The moving table of a linear stage; 800 a year. Datum: centre of its underside; x across, y along, z up.

- Below: four runner blocks, centres (±35, ±33), each with M4 on 26 x 26, threads 6 deep.
- Also below: a belt clamp held by M4 at x = ±14.8, y = 0 and ±40, with 4 mm dowels at (±23, 0) standing up to z = 9. Its 3 mm lid, 35 x 100 with a 72 x 14 crossbar, lies above z = 0.
- Tooling bolts on at z = 24: M5 at x = ±63, y = 0 and ±44. Load 40 kg, up to 100 mm off to the side.
- A fixed cover hangs between: underside z = 19.5 within x = ±26, 13.5 further out, edges down to z = 11 at x = 52 to 54.
- The body's walls, x = 53 to 59, end at z = -0.5.
- Buffers meet the end face at y = -58, (x, z) = (±19.5, 8.5), with 8 kN.

The table must pass under the cover and come up again outside it. That is one constant section, so it is extruded in 6063-T6, sawn to 116 mm and milled: the underside first, then the wing tops parallel to it.

The middle is 15 mm high, 4.5 mm under the cover. That depth swallows the clamp screws' heads and gives the buffers a face to meet. Over the blocks it drops to 9 mm, with the M4 heads sunk so that 4.5 mm stays under them. The wings are 11 mm thick, leaving 3 mm on each side of the M5 threads. A relief 1 mm deep clears the body's walls by 1.5 mm.

With the load 100 mm off, the near wing carries 196 + 311 = 507 N. At the 8 mm section beside the blocks that is only about 4 N/mm².

A cross-shaped pocket, 3 mm deep, takes the lid with 0.5 mm all round, so the blocks can seat.

The model, in CadQuery:

```python
"""Carriage."""

import cadquery as cq

THREAD_PITCH = {3: 0.5, 4: 0.7, 5: 0.8}
TAP_DRILL = {3: 2.5, 4: 3.3, 5: 4.2}
CLEARANCE = {3: 3.4, 4: 4.5, 5: 5.5}
COUNTERBORE = {4: 8, 5: 10}
HEAD_SINK = {4: 4.5, 5: 5.5}
LEAD_IN = 0.3
DOWEL_PRESS = (3.97, 7)  # diameter, depth: reamed in the belt clamp
DOWEL_SLIP = (4.1, 5.5)  # the first is the diameter drilled here; the depth here is CLAMP_DOWEL_HOLE
DOWEL_SUNK = DOWEL_PRESS[1]
FLUTE_R = 0.45
RAIL_X = 35
BLOCK_PATTERN = 26
BLOCK_Y = 33  # from the carriage's middle
PITCH = 5
BELT_W = 25
CARRIAGE_L, CARRIAGE_W, CARRIAGE_EDGE = 116, 137, 0.4
WING_T, WING_H, WING_LINE_Z = 11, 24, 6.5
TROUGH_X, TROUGH_H, RIDGE_X, RIDGE_H = 27, 9, 21.5, 15
WALL_RELIEF_X, WALL_RELIEF_H = (52.5, 60), 1
LOAD_PITCH, LOAD_TAP_DEPTH = 44, 12
CLAMP_SCREW, CLAMP_SCREW_SEAT = (BELT_W / 2 + 2.3, 8 * PITCH), 8
CROSS_Y = 20
CROSS_SLOTS = ((18, 6, 8, 90), (23, 4, 4, 0))  # length, width, depth, direction
BLOCK_SCREW_SEAT = TROUGH_H - HEAD_SINK[4]
LOAD_X = (CARRIAGE_W - WING_T) / 2
CLAMP_L = 100
CLAMP_DOWEL_X = 23
CLAMP_DOWEL_L = 16
LID_W, LID_T, LID_BAR, LID_R, LID_PLAY = 35, 3, (72, 14), 3, 0.5  # sunk in the carriage
CLAMP_DOWEL_HOLE = CLAMP_DOWEL_L - DOWEL_SUNK - LID_T + 0.5
SIDES = (1, -1)


def pair(x, y):
    return [(x, y), (-x, y)]


def four(x, y):
    return [(x, y), (-x, y), (-x, -y), (x, -y)]


BLOCK_HOLES = four(BLOCK_PATTERN / 2, BLOCK_PATTERN / 2)
BLOCKS = four(RAIL_X, BLOCK_Y)
BLOCK_SCREWS = [(x + dx, y + dy) for x, y in BLOCKS for dx, dy in BLOCK_HOLES]
CLAMP_SCREWS = [(side * CLAMP_SCREW[0], side * k * CLAMP_SCREW[1]) for side in SIDES for k in (-1, 0, 1)]
CLAMP_DOWELS = pair(CLAMP_DOWEL_X, 0)
LOAD_HOLES = [(side * LOAD_X, side * k * LOAD_PITCH) for side in SIDES for k in (-1, 0, 1)]


def under(z):
    return cq.Workplane(cq.Plane((0, 0, z), (1, 0, 0), (0, 0, -1)))


def outline(corners):
    """A face through the corners (x, y) or (x, y, radius)."""
    points = [corner[:2] for corner in corners]
    sketch = cq.Sketch().polygon(points + points[:1])
    for x, y, radius in (corner for corner in corners if len(corner) > 2):
        sketch = sketch.vertices(cq.selectors.NearestToPointSelector((x, y, 0))).fillet(radius).reset()
    return sketch


def symmetric(half):
    """A face from the corners of its right half, listed upward."""
    return outline(half + [(-x, *rest) for x, *rest in reversed(half)])


def core_depth(size, depth):
    """How deep the tap drill goes for a thread of that depth."""
    return round(depth + 1.5 * THREAD_PITCH[size] + 0.2, 1)


def carriage_section(stock=0):
    """The extrusion; stock stands on the underside and the wing tops."""
    edge, wing, (near, far) = CARRIAGE_W / 2, CARRIAGE_W / 2 - WING_T, WALL_RELIEF_X
    section = symmetric([(near, -stock), (near, WALL_RELIEF_H, 0.5), (far, WALL_RELIEF_H, 0.5), (far, -stock), (edge - 0.6, -stock), (edge, 0.6),
                         (edge, WING_H - 0.5), (edge - 0.5, WING_H + stock), (wing + 0.5, WING_H + stock), (wing, WING_H - 0.5),
                         (wing, TROUGH_H, 1.5), (TROUGH_X, TROUGH_H, 1.5), (RIDGE_X, RIDGE_H, 1.5)])
    return section.push(pair(edge + 0.1, WING_LINE_Z)).circle(FLUTE_R, mode="s").reset()


def lid_outline(play=0):
    """A cross; with play, its pocket in the carriage."""
    x, y, bar_x, bar_y = (size / 2 + play for size in (LID_W, CLAMP_L, *LID_BAR))
    outer, inner = LID_R + play, LID_R - play
    return symmetric([(x, -y, outer), (x, -bar_y, inner), (bar_x, -bar_y, outer), (bar_x, bar_y, outer), (x, bar_y, inner), (x, y, outer)])


def upper_edge(edge):
    """Whether an edge of the carriage's end lies between one wing top and the other."""
    return edge.BoundingBox().zmin > WING_LINE_Z + 1


ridge = cq.Workplane("XY", origin=(0, 0, RIDGE_H))
wing_top = cq.Workplane("XY", origin=(0, 0, WING_H))
lid_pocket = cq.Workplane("XY").placeSketch(lid_outline(LID_PLAY)).extrude(LID_T)

carriage = (
    cq.Workplane("XZ")
    .placeSketch(carriage_section())
    .extrude(CARRIAGE_L / 2, both=True)
    .faces("|Y")
    .edges()
    .filter(upper_edge)
    .chamfer(CARRIAGE_EDGE)
    .cut(lid_pocket)
)
carriage = (
    carriage.copyWorkplane(under(LID_T))
    .pushPoints(CLAMP_DOWELS)
    .cskHole(DOWEL_SLIP[0], DOWEL_SLIP[0] + 2 * LEAD_IN, 90, CLAMP_DOWEL_HOLE)
)
carriage = (
    carriage.copyWorkplane(ridge)
    .pushPoints(BLOCK_SCREWS)
    .cboreHole(CLEARANCE[4], COUNTERBORE[4], RIDGE_H - BLOCK_SCREW_SEAT)
    .pushPoints(CLAMP_SCREWS)
    .cboreHole(CLEARANCE[4], COUNTERBORE[4], RIDGE_H - CLAMP_SCREW_SEAT)
)
carriage = (
    carriage.copyWorkplane(wing_top)
    .pushPoints(LOAD_HOLES)
    .cskHole(5, 5 + 2 * LEAD_IN, 90, LOAD_TAP_DEPTH)
    .pushPoints(LOAD_HOLES)
    .hole(TAP_DRILL[5], core_depth(5, LOAD_TAP_DEPTH))
)
for length, width, depth, direction in CROSS_SLOTS:
    slot = ridge.pushPoints([(0, CROSS_Y)]).slot2D(length, width, direction).extrude(-depth)
    carriage = carriage.cut(slot)

result = carriage
```
